The upper link of a robot leg connects two servo shafts, parallel and 58 mm apart. Each shaft carries a disc horn with 25 teeth: disc 20 mm in diameter and 2 mm thick, hub 8.6 mm, two M2 × 6 screws 15 mm apart.

Heights count from the servos' ears. The discs lie at 14 to 16 mm and their hubs reach down to 10.3 mm. The servos' tops stand at 9.5 mm and turn right under the link. Outward there is free room.

When the robot walks, the link bends in its own plane with up to 0.37 N m; a stalled servo puts in 1.08 N m. The joints must have no play that students could feel at the foot. Thirty a year.

Play would arise where the horns drive the link, so that joint decides the shape. Each horn lies in a 20.4 mm seat, and its two M2 screws form their own thread in drilled 1.7 mm pilots. Under the 2 mm disc they hold in 4 mm of plastic. At stall each takes 1.08 N m / 15 mm = 72 N, which is 9 MPa on the side of its hole.

The link is a flat PLA print, 6 mm thick: from just above the servos at 10 mm to the discs' outer face at 16 mm. It is printed solid, seats up, with layers in the plane of bending.

The ends are round, with a radius of 14.5 mm, and keep 4.3 mm round the floor of each seat. The waist is about 17.7 mm wide, where 0.37 N m gives little more than 1 MPa. The outer edge is rounded to 2 mm.

The part in CadQuery (millimetres):

```python
"""Femur."""

import cadquery as cq

FEMUR = 58
HORN_D = 20
HORN_T = 2
HORN_HUB_D = 8.6
HORN_BOLT_R = 7.5
LINK_IN, LINK_OUT = 10, 16
HORN_PILOT = 1.7  # the M2 screws form their thread in horn and link alike, and drive without play
PLAY = 0.2
LEAD_IN = 0.5
FEMUR_END_R, FEMUR_EDGE_R, FEMUR_HORN_ANGLE = 14.5, 2, 40
FEMUR_ROOT, FEMUR_BULGE, FEMUR_WAIST = (5, 9), (15, 16), 7.5


def pair(x, *ys):
    return [(i * x, y) for y in ys for i in (1, -1)]


HORN_SCREWS = pair(HORN_BOLT_R, 0)


def horn_seat():
    """The room for a disc horn, and the pilot holes of its two screws."""
    horn_r, hub_r = HORN_D / 2 + PLAY, HORN_HUB_D / 2 + PLAY
    seat = (
        cq.Workplane("XZ")
        .polyline([
            (0, LINK_OUT),
            (horn_r + LEAD_IN, LINK_OUT),
            (horn_r, LINK_OUT - LEAD_IN),
            (horn_r, LINK_OUT - HORN_T),
            (hub_r, LINK_OUT - HORN_T),
            (hub_r, LINK_IN),
            (0, LINK_IN),
        ])
        .close()
        .revolve(360, (0, 0), (0, 1))
    )
    pilots = (
        cq.Workplane("XY", origin=(0, 0, LINK_IN))
        .pushPoints(HORN_SCREWS)
        .circle(HORN_PILOT / 2)
        .extrude(LINK_OUT - LINK_IN)
    )
    return seat.union(pilots)


horn = horn_seat().rotate((0, 0, 0), (0, 0, 1), FEMUR_HORN_ANGLE)
side = [FEMUR_ROOT, FEMUR_BULGE, (FEMUR / 2, FEMUR_WAIST), (FEMUR - FEMUR_BULGE[0], FEMUR_BULGE[1]), (FEMUR - FEMUR_ROOT[0], FEMUR_ROOT[1])]
points = [(x, -y) for x, y in side] + side[::-1]
outline = (
    cq.Sketch()
    .polygon(points + points[:1])
    .vertices("not (<X or >X)")
    .fillet(8)
    .reset()
    .push([(0, 0), (FEMUR, 0)])
    .circle(FEMUR_END_R)
    .reset()
    .clean()
)
femur = (
    cq.Workplane("XY", origin=(0, 0, LINK_IN))
    .placeSketch(outline)
    .extrude(LINK_OUT - LINK_IN)
    .faces(">Z")
    .edges()
    .fillet(FEMUR_EDGE_R)
    .cut(horn)
    .cut(horn.translate((FEMUR, 0, 0)))
)

result = femur
```
